- Keeps fingers that enter a side panel's air slots away from steering gear behind it, and still lets air through.
- Datum: the middle of the slot field.
- Six slots, each 270 x 28, are centred at 170 to left and right, at heights 0 and ±115.
- It is screwed to M6 weld nuts on the panel's back. They hold it 7 mm off; their flanges are 18.5 across and must miss the slots.
- ISO 13857: past a gap of 7 mm, a finger may reach 20 mm.
- No load but a push by hand. Dust and oil mist.
- Yearly need: 60.

A flat sheet behind the slots is enough, as long as a finger that turns the corner into the 7 mm gap cannot get round its edge. The slot field measures 610 x 258. At 660 x 310 the sheet overlaps it by 25 at the sides and 26 above and below, against the 20 required.

Air leaves round the whole edge: 2 x (660 + 310) x 7 = 13,600 mm². That is about a third of the slots' own area; the brief asks for no particular flow.

It is laser-cut from 2 mm S235 and painted, with no bends. Four 6.6 holes stand at ±230 and ±143. At that height the nut flanges clear the outer slots by nearly 5 mm and leave the sheet nearly 9 mm between hole and edge. The corners are rounded to 6 for the fitter's hands.

The model, in CadQuery:

```python
"""Vent baffle."""

import cadquery as cq

CLEAR = {3: 3.4, 4: 4.5, 5: 5.5, 6: 6.6, 8: 9, 10: 11, 12: 13.5, 16: 17.5, 20: 22, 24: 26}  # ISO 273 medium
VENT_Z = (200, 315, 430)
BAFFLE = (660, 310)
BAFFLE_T = 2
BAFFLE_PITCH = (460, 286)


def baffle(*reliefs):
    """x runs from the middle of the slot field, y from the shop floor, 315 below that middle; the air goes round the sheet's edges. reliefs: windows by their edges"""
    part = (
        cq.Workplane("XY")
        .center(0, VENT_Z[1])
        .rect(*BAFFLE)
        .extrude(BAFFLE_T)
        .edges("|Z")
        .fillet(6)
    )
    for x0, x1, y0, y1 in reliefs:
        part = part.cut(
            cq.Workplane("XY")
            .center((x0 + x1) / 2, (y0 + y1) / 2)
            .rect(abs(x1 - x0), abs(y1 - y0))
            .extrude(BAFFLE_T)
            .edges("|Z")
            .fillet(4)
        )
    holes = (
        cq.Workplane("XY")
        .center(0, VENT_Z[1])
        .rarray(*BAFFLE_PITCH, 2, 2)
        .circle(CLEAR[6] / 2)
        .extrude(BAFFLE_T)
    )
    return part.cut(holes)


result = baffle()
```
